When a robot's waist overruns, a lug under its turret must push a pivoted lever into one of two rubber buffers; 300 levers are needed a year. Measured from the pivot, a fixed 12 mm pin, the buffers are 63 mm across, centred 64 mm up, with their faces 11.1 mm to either side; the lug sweeps past from 99 mm up, under a turret sole at 117 mm, and pushes with about 58 kN while the buffer answers with 96 kN. The lever stands in a greased cast well, 68 mm along the pin by 54 across at buffer height, which narrows to 64.5 by 50.5 at its floor, 18 mm below the pivot.

The lever is a beam pushed at its top, held at its foot and loaded hardest at the buffer. The lug bears about 106 mm up, so the moment at 64 mm is 58 kN × 42 mm = 2.44 kN m.

The buffers fix the thickness at 22.2 mm. I make it 60.3 wide, nearly the buffer's full face, which still leaves about 2 mm on each side in the well. Bending is then 2.44 × 10⁶ / (60.3 × 22.2² / 6) = about 490 MPa. Mild steel would stay bent; tempered 42CrMo4, with a yield of about 650 MPa at this thickness, springs back.

A plain block does the job, so it is sawn from tempered flat bar and drilled 12.2 mm to turn on the pin. It reaches 113 mm up, 14 mm into the lug's path and 4 below the sole. The tail is 12 mm long; its corners swing on a radius of 16.3 and clear the floor.

CAD program (CadQuery, mm):

```python
"""Stop lever."""

import cadquery as cq

STOP_LEVER = (60.3, 22.2, 125)
STOP_LEVER_TAIL = 12
STOP_PIN_HOLE = 12.2

width, thick, length = STOP_LEVER
lever = (
    cq.Workplane("XY", origin=(0, 0, -STOP_LEVER_TAIL))
    .box(width, thick, length, centered=(True, True, False))
    .cut(cq.Workplane("YZ").circle(STOP_PIN_HOLE / 2).extrude(width, both=True))
)

result = lever
```
